Please design the bracket on which the cab of our model excavator tilts. Two stand side by side on the steel deck, so we need 200 a year.

Take the hinge axis as datum, x to the rear. The deck's top is 62 mm below, and its front edge is at x −9. The hinge pin is 4.95 mm in diameter. The cab's two posts straddle the pair, with 53 mm between their inner faces, and turn on the same pin.

The cab's flat back stands at x −10 and swings nose-up through 33° about the hinge, so the bracket's top must stay clear of it. A house wall stands at x 21.

If the nose is blocked, the tilt cylinder loads the hinge with 339 N forward, shared by both brackets. Pulling down, it gives 254 N rearward. The machine works outdoors in damp soil.

Each bracket is a short mast with 170 N at its top, pushed forward or back. A plate on edge suits that, so I laser-cut it from 4 mm mild steel and weld its foot to the deck.

The foot is 24 mm long, from x −6 to 18, which leaves 3 mm to the house wall. Bending there is 170 × 62 = 10.5 N m, or 10,540 / (4 × 24² / 6) = 27 MPa. The moment falls toward the pin, so the rear edge slopes in and the plate narrows to about 12.5 mm at the top.

The front edge stays upright at x −6. The top ends 7 mm over the axis with 6 mm corners, so it stays inside the path of the cab's back.

The hole is 5 mm, for a pin that turns. Its play is only 0.05 mm, which a laser-cut hole can't be trusted to hold, so the laser cuts 4.5 mm, and both brackets are drilled and reamed to 5 H7 in line once they are welded. At least 3.5 mm of steel surrounds it. The brackets stand with 0.2 mm to each post. Bare mild steel would rust in damp soil, so they are painted thinly after welding, with the holes kept free of paint and greased.

The model, in FreeCAD:

```python
"""Cab bracket."""

import FreeCAD as App
import Part
from FreeCAD import Vector

DECK_Z, DECK_THICK = 108, 4
DECK_TOP = DECK_Z + DECK_THICK
CAB_HINGE = (-8, 174)
BRACKET_THICK = 4
CAB_PIN = 5

low = DECK_TOP - CAB_HINGE[1]

points = [Vector(-6, low, 0), Vector(18, low, 0), Vector(6.5, 7, 0), Vector(-6, 7, 0)]
profile = Part.Face(Part.makePolygon(points + points[:1]))
bracket = profile.extrude(Vector(0, 0, BRACKET_THICK))

top_corners = [e for e in bracket.Edges
               if e.CenterOfMass.y > 6.9 and e.BoundBox.ZLength > BRACKET_THICK / 2]
bracket = bracket.makeFillet(6, top_corners)

result = bracket.cut(Part.makeCylinder(CAB_PIN / 2, BRACKET_THICK))
Part.show(result)
```
